When power fails in a turnstile, a magnet lets this part go and two springs throw it down 8.65 mm to knock open a latch. One per gate, 400 a year. Take the magnet's centre as the datum: its face is 40 mm across. The part hangs on two 8 mm shoulder screws with M6 threads, which slide up and down with it, 30 mm either side of the datum, inside springs 17 mm across that push 123 N each. Latch tails, 15.9 mm wide with rounded tops, pass underneath, crossing from one screw's side to the other on a 93 mm radius about a shaft 94 mm away. They clear the held part by 1 mm. At rest a tail may stand 2.5 mm off centre. A tail that arrives after the part has dropped must push under it and trip too, not jam. -25 to 55 °C, dry.

It is the magnet's armature as well as a hammer, so it is low-carbon steel: S235 plate 19.05 mm thick, laser-cut, milled below, drilled, tapped and zinc plated. The middle is a 40 mm round that covers the magnet's face. It tapers to 20 mm wide ends that seat the springs and take the M6 threads.

Underneath, a flat 22 mm wide meets the tail. Half the tail plus its 2.5 mm of play is 10.4 mm, inside the flat's 11 mm.

Beyond the flat both sides rise at 20°. Dropped, the striker overlaps a tail's height by 7.65 mm. Where a late tail comes in, the ramp has already risen about 9 mm, so the tail slides under and is pressed down as it turns. The ramps leave 12 mm of metal at the threads. The magnet's hold on the unground top face must be tried hot.

CAD program (CadQuery, mm):

```python
"""Striker. Armature of the holding magnet; let go, it trips the level arm's latch, and its ramps trip one that is still turning in.

The origin is in line with the magnet's centre, on the flat underneath; the magnet's face meets the top, at z = 19.05. The screws stand along y.
"""

from math import radians, sqrt, tan
import cadquery as cq

STRIKER_T = 19.05
RAMP_FROM = 11
RAMP = 20
MAGNET_D = 40
ROD_Y = 30
END_R = 10

SIDES = (1, -1)

# where the straight flanks touch the middle disc and the end discs
lean = (MAGNET_D / 2 - END_R) / ROD_Y
across = sqrt(1 - lean ** 2)
mid_x, mid_y = MAGNET_D / 2 * across, MAGNET_D / 2 * lean
end_x, end_y = END_R * across, ROD_Y + END_R * lean

striker = (
    cq.Workplane("XY")
    .moveTo(mid_x, -mid_y)
    .threePointArc((MAGNET_D / 2, 0), (mid_x, mid_y))
    .lineTo(end_x, end_y)
    .threePointArc((0, ROD_Y + END_R), (-end_x, end_y))
    .lineTo(-mid_x, mid_y)
    .threePointArc((-MAGNET_D / 2, 0), (-mid_x, -mid_y))
    .lineTo(-end_x, -end_y)
    .threePointArc((0, -ROD_Y - END_R), (end_x, -end_y))
    .close()
    .pushPoints([(0, -ROD_Y), (0, ROD_Y)])
    .circle(3)  # M6
    .extrude(STRIKER_T)
)

ramp_run = MAGNET_D
for s in SIDES:
    ramp = (
        cq.Workplane("YZ")
        .polyline([
            (s * RAMP_FROM, 0),
            (s * (RAMP_FROM + ramp_run), 0),
            (s * (RAMP_FROM + ramp_run), ramp_run * tan(radians(RAMP))),
        ])
        .close()
        .extrude(MAGNET_D, both=True)
    )
    striker = striker.cut(ramp)

result = striker
```
